On top of a small drone sits a lit cap that shows team colour across a hall. Two colour LEDs on a circuit board below light it. Datum: craft centre, z up, angles from +x, mm.

It goes in from below, through a collar with a bore of 34.5 at z 4.4 to 7. Under the collar is a recess of radius 20.6 with its roof at z 4.4. The collar has four notches, 5 wide and out to radius 19.4, at 45° and every 90°, open at the top. The board's top face lies at z −0.4 and is screwed up afterwards, on four 4.2 mm bosses at radius 21.6, 15° and every 90°. Those bosses pass the recess.

Rotor blades sweep to within 25.5 of the centre above z 7. It must not fall out or turn when the craft drops 1.2 m. Yearly need: 50,000.

The cap has to glow and take knocks, so it is milky, untinted polycarbonate, a light-diffusing grade as used for LED covers. It is injection moulded, and the tool needs no optical polish. The gate is on the flange, which the collar hides.

A clear plastic would miss the cap's main need. It lets light straight through instead of glowing, and the collar's top stands 7.4 mm above the board, so an LED near the middle is hidden from anyone less than about 20° above the craft's level. Across a hall a clear cap looks almost dark, and a blue tint dims a red team's light further. The milky plastic holds back some of the light, but scatters the rest over the whole dome, which stands 18 mm above the collar.

A hemisphere of 17 mm radius on a short drum is seen from all sides, and it stays 8.5 mm inside the blades' sweep. The wall is 1.1 mm. A 1 mm flange of radius 20.3 lies under the collar's roof. Four feet reach from it down to the board, so screwing the board up holds the dome without a fastener of its own.

Notches in the flange fit round the board's bosses with 0.2 mm of play and stop it turning. Four tabs, 4.6 mm wide, rise into the collar's notches to z 6, 1 mm below the collar's top, and show as lit marks.

CAD program (build123d, mm):

```python
"""Dome, of milky, untinted polycarbonate."""

import math
from build123d import *

DRAFT = 1
ARM_ANGLES = [225, 315, 45, 135]
BOSS_R = 2.1
DOME_R, DOME_Z, DOME_WALL, FLANGE_Z, FLANGE_R = 17, 8, 1.1, 4.4, 20.3
DOME_TAB_W, DOME_TAB_R, DOME_TAB_TOP = 4.6, 19.2, 6  # lit tabs in notches of the collar
BOARD_TOP = -0.4
BOARD_HOLES = [(30.5 / math.sqrt(2), 15 + 90 * k) for k in range(4)]  # radius, angle


def polar(radius, angle):
    return radius * math.cos(math.radians(angle)), radius * math.sin(math.radians(angle))


def around(shape, angles):
    return [Rot(0, 0, a) * shape for a in angles]


def prism(outline, start, end, draft=DRAFT):
    """An outline drawn from height start to end, narrowing on the way."""
    with BuildPart() as solid:
        for face in outline.faces():
            extrude(face if face.normal_at().Z > 0 else -face, amount=abs(end - start), taper=draft)
    return Pos(0, 0, start) * (solid.part if end > start else solid.part.mirror(Plane.XY))


def slab(width, front, rear, corner=0, x=0):
    with BuildSketch() as outline:
        with Locations((x, (front + rear) / 2)):
            RectangleRounded(width, rear - front, corner) if corner else Rectangle(width, rear - front)
    return outline.sketch


BOARD_SCREWS = [polar(*hole) for hole in BOARD_HOLES]


def dome_tab(play):
    return slab(DOME_TAB_R + play - DOME_R + 0.6, -DOME_TAB_W / 2 - play, DOME_TAB_W / 2 + play, x=(DOME_TAB_R + play + DOME_R - 0.6) / 2)


bore = DOME_R - DOME_WALL
with BuildPart() as dome:
    with BuildSketch(Plane.XZ):
        with BuildLine():
            Polyline((bore, DOME_Z), (bore + 0.1, FLANGE_Z - 1), (FLANGE_R, FLANGE_Z - 1), (FLANGE_R, FLANGE_Z), (DOME_R + 0.07, FLANGE_Z), (DOME_R, DOME_Z))
            RadiusArc((DOME_R, DOME_Z), (0, DOME_Z + DOME_R), -DOME_R)
            Line((0, DOME_Z + DOME_R), (0, DOME_Z + bore))
            RadiusArc((0, DOME_Z + bore), (bore, DOME_Z), bore)
        make_face()
    revolve(axis=Axis.Z)
    with Locations([(*place, FLANGE_Z) for place in BOARD_SCREWS]):  # notches that clock it on the board's bosses
        Cylinder(BOSS_R + 0.2, 3, mode=Mode.SUBTRACT)
    add(around(prism(slab(1.3, -1.5, 1.5, x=DOME_R + 0.3), FLANGE_Z - 1, BOARD_TOP), [a for _, a in BOARD_HOLES]))  # feet on the board
    add(around(prism(dome_tab(0), FLANGE_Z, DOME_TAB_TOP, 3), ARM_ANGLES))

result = dome.part
```
